Design the cover in front of a grinder's moving table, over the two dogs that reverse it. Datum: saddle centre, x right, y back, z up from the apron's top.

The table's side is at y = -170, with the dogs and their screw heads out to -198. The table's tray passes above at z = 144. The dogs' M8 socket screws, at z = 60, must be reached from the front anywhere from x = -850 to -193 and -157 to 500. The cover must shield x = -950 to 600.

Two 12 mm sensors pass through it at x = -175 and -55, z = 29. Their box takes the apron from x = -218 to -12, in front of y = -216. A boss rises to z = 19 from x = -479 to -411. The apron is free for feet from x = -310 to 415, with M5 threads at x = -295, 0, 195 and 390, y = -235.

Splash, grit and a resting hand. 200 a year.

A long, light shield at 200 a year is a job for sheet: 4 mm S235, laser cut, bent twice and painted.

The wall stands at y = -215 to -211, 13 clear of the brief's screw heads, and is 117 high, 27 under the tray. On top a 38 flange turns in toward the table and stops 7 short of its side. It sheds drips and stiffens the long edge.

Two slots, 8 wide with round ends, let a key reach the dogs' screws; a bridge of 22 between them joins the wall above to the wall below. Slots of 14 would let a finger in too: the brief's moving screw heads pass 17 behind the wall's front, where ISO 13857 wants 120 for a slot of 14, and could shear it against a slot's end. A slot of 8 wants 20, so those heads are still 3 too near. The dogs' designer is therefore asked for M8 x 30 screws with low heads, 5 high, sunk flush into the dogs. The nearest moving face is then the dogs' own, 25 behind the wall's front, and the screws' 5 mm key still passes. Low heads that stand out would leave just the 20, with nothing over for the bends' tolerance. A hole of 16 clears each sensor by 2 all round, and a window the boss by 4 at each side and 5 on top.

The foot turns forward, where its four screws are easy to reach. It is left only from -308 to -221 and from -9 to 414, so it clears the sensor box. The left end therefore hangs free for about 650. That is the weak spot, and it sets the sheet's thickness. Between its ends, the wall above the slots is held only by the bridge. A push of 50 N toward the table at the top of the left end, 775 from the bridge, puts about 100 N on the bridge at a lever of 60. That is 6 N m. In 2 mm DC01 it would fall on a section of 22 x 2 and make some 400 N/mm2, and DC01 yields at 280 or less. The bridge would bend, and the flange could reach the moving table, 7 away. So the sheet is 4 thick, and of S235, as DC01 is rolled only up to 3. The bridge sees about 100 N/mm2, where S235 yields at 235, and the sheet is eight times as stiff against twisting as one of 2. The bridge stands over a sensor. One window for both sensors would leave a strip of wall only 14 high under it. The same 6 N m would twist that strip, and on 14 x 4 make some 100 N/mm2 in shear, not far below the 135 at which S235 yields. So each sensor has a hole of its own. The wall beside it is 48 high, from 8 above the apron up to the slot, and sees less than 40. The first cover must be pushed with the 50 N, to see that its flange stays off the table.

The model, in CadQuery:

```python
"""Dog cover. x and y are the brief's; z = 0 lies 170 under the apron's top."""

import cadquery as cq

SHEET = 4  # S235; at 2 a hand's push would bend the bridge between the slots
APRON_Z = (28, 170)
PINION_X = -445
DOG_COVER_X, DOG_COVER_Y, DOG_COVER_TOP = (-960, 610), -215, 287
DOG_SLOTS, DOG_SLOT_W, DOG_Z = ((-857, -186), (-164, 507)), 8, 230  # a 5 key passes, a finger stays short of the dogs
DOG_COVER_SCREWS = [(x, -235) for x in (-295, 0, 195, 390)]
CLEARANCE = 5.5  # ISO 273 medium
SENSOR_BOX_X = -115
SENSOR_X = 60  # a dog overruns its own switch by up to 60, and stops well short of the other
SENSOR_Z, SENSOR_HOLE = 29, 16  # height over the apron; 2 clear round a sensor of 12

y, foot = DOG_COVER_Y, APRON_Z[1]
box = SENSOR_BOX_X
r_in, r_out = SHEET, 2 * SHEET  # bend radii

cover = (
    cq.Workplane("YZ", origin=(DOG_COVER_X[0], 0, 0))
    .moveTo(y - 30, foot)
    .lineTo(y + SHEET - r_out, foot)
    .tangentArcPoint((r_out, r_out))
    .lineTo(y + SHEET, DOG_COVER_TOP - SHEET - r_in)
    .tangentArcPoint((r_in, r_in))
    .lineTo(y + 38, DOG_COVER_TOP - SHEET)
    .lineTo(y + 38, DOG_COVER_TOP)
    .lineTo(y + r_out, DOG_COVER_TOP)
    .tangentArcPoint((-r_out, -r_out))
    .lineTo(y, foot + SHEET + r_in)
    .tangentArcPoint((-r_in, -r_in))
    .lineTo(y - 30, foot + SHEET)
    .close()
    .extrude(DOG_COVER_X[1] - DOG_COVER_X[0])
)

for x0, x1 in ((DOG_COVER_X[0], -308), (box - 106, box + 106), (414, DOG_COVER_X[1])):  # the foot stands only on the apron
    cover = cover.cut(
        cq.Workplane("XY", origin=(x0, y - 30, foot))
        .box(x1 - x0, 30 + SHEET, 2 * SHEET, centered=False)
    )

for x0, x1 in DOG_SLOTS:
    cover = cover.cut(
        cq.Workplane("XZ", origin=((x0 + x1) / 2, y, DOG_Z))
        .slot2D(x1 - x0, DOG_SLOT_W)
        .extrude(-SHEET)
    )

# pinion window
cover = cover.cut(
    cq.Workplane("XY", origin=(PINION_X - 38, y, foot - 10))
    .box(2 * 38, SHEET, 24 + 10, centered=False)
    .edges("|Y")
    .fillet(4)
)

# a hole round each sensor: one window for both would weaken the wall under the bridge
cover = cover.cut(
    cq.Workplane("XZ", origin=(box, y, foot + SENSOR_Z))
    .pushPoints([(-SENSOR_X, 0), (SENSOR_X, 0)])
    .circle(SENSOR_HOLE / 2)
    .extrude(-SHEET)
)

cover = cover.cut(
    cq.Workplane("XY", origin=(0, 0, foot))
    .pushPoints(DOG_COVER_SCREWS)
    .circle(CLEARANCE / 2)
    .extrude(SHEET)
)

result = cover
```
